Design the bar that the hand closes round on a folding handle. Four such handles sit on a 20 kg RF unit, and any one of them may have to carry it alone, so count on 200 N at right angles to the arms.

The bar spans two arms whose inner faces are 119.2 mm apart. Each arm is 9.4 mm thick and 12 mm wide, and has a 4.5 mm hole on the bar's axis, 6 mm from its round tip. Folded, that axis lies 6.5 mm from the unit's side panel. The bar itself is the stop against the panel, and it may not stand out more than 13 mm. The handle's base then begins 26 mm from the axis. Swung out for carrying, the base is 53.5 mm from the axis, and gloved fingers must fit between.

Yearly need: 1,600. Indoor use, handled often.

A plain length of aluminium section is enough here: 24 x 13 mm with fully rounded edges, sawn to 119.2 mm, tapped at both ends in a jig and powder coated. No milling is needed.

The 13 mm thickness follows from the folded position. The flat side then rests on the panel and the outer side stays within the limit. The 24 mm width spreads the load across the fingers, and still leaves 53.5 - 12 = 41.5 mm for them when the handle is out. The round edges have a 6.5 mm radius, so nothing sharp presses into the hand along the bar. The sawn ends stand out 12 - 6 = 6 mm past the tips of the arms, though, where a hand can meet them. Their edges are therefore broken by 0.5 mm all round, on a belt grinder, before the bar is coated. The flat of each end is then still 13 - 2 x 0.5 = 12 mm across, as wide as the arm that bears on it.

With 200 N at mid-span the bending moment is 200 x 119.2 / 4 = 6 N m. Over a section modulus of 525 mm³ that is 11 MPa, far below what 6061-T6 bears.

One M4 thread, 12 mm deep, in the centre of each end takes the screw through the arm.

CAD program (FreeCAD, mm):

```python
"""Handle grip."""

import FreeCAD as App
import Part
from FreeCAD import Vector

SIDES = -1, 1  # the two ends of the bar
HANDLE_L = 138
HANDLE_T = 13
ARM_T = 9.4
GRIP_W, GRIP_L = 24, HANDLE_L - 2 * ARM_T
HANDLE_TAP = 12
END_BREAK = 0.5  # the sawn ends stand out past the arms, where a hand meets them
ARM_FACES = [Vector(s * GRIP_L / 2, 0, 0) for s in SIDES]

x = -GRIP_L / 2
r = HANDLE_T / 2
y = GRIP_W / 2 - r
profile = Part.Wire([
    Part.LineSegment(Vector(x, -y, -r), Vector(x, y, -r)).toShape(),
    Part.Arc(Vector(x, y, -r), Vector(x, y + r, 0), Vector(x, y, r)).toShape(),
    Part.LineSegment(Vector(x, y, r), Vector(x, -y, r)).toShape(),
    Part.Arc(Vector(x, -y, r), Vector(x, -y - r, 0), Vector(x, -y, -r)).toShape(),
])
grip = Part.Face(profile).extrude(Vector(GRIP_L, 0, 0))
grip = grip.makeChamfer(END_BREAK, [e for e in grip.Edges if e.BoundBox.XLength < 1])
for p in ARM_FACES:
    grip = grip.cut(Part.makeCylinder(2, HANDLE_TAP, p, p * -1))

result = grip
Part.show(result)
```
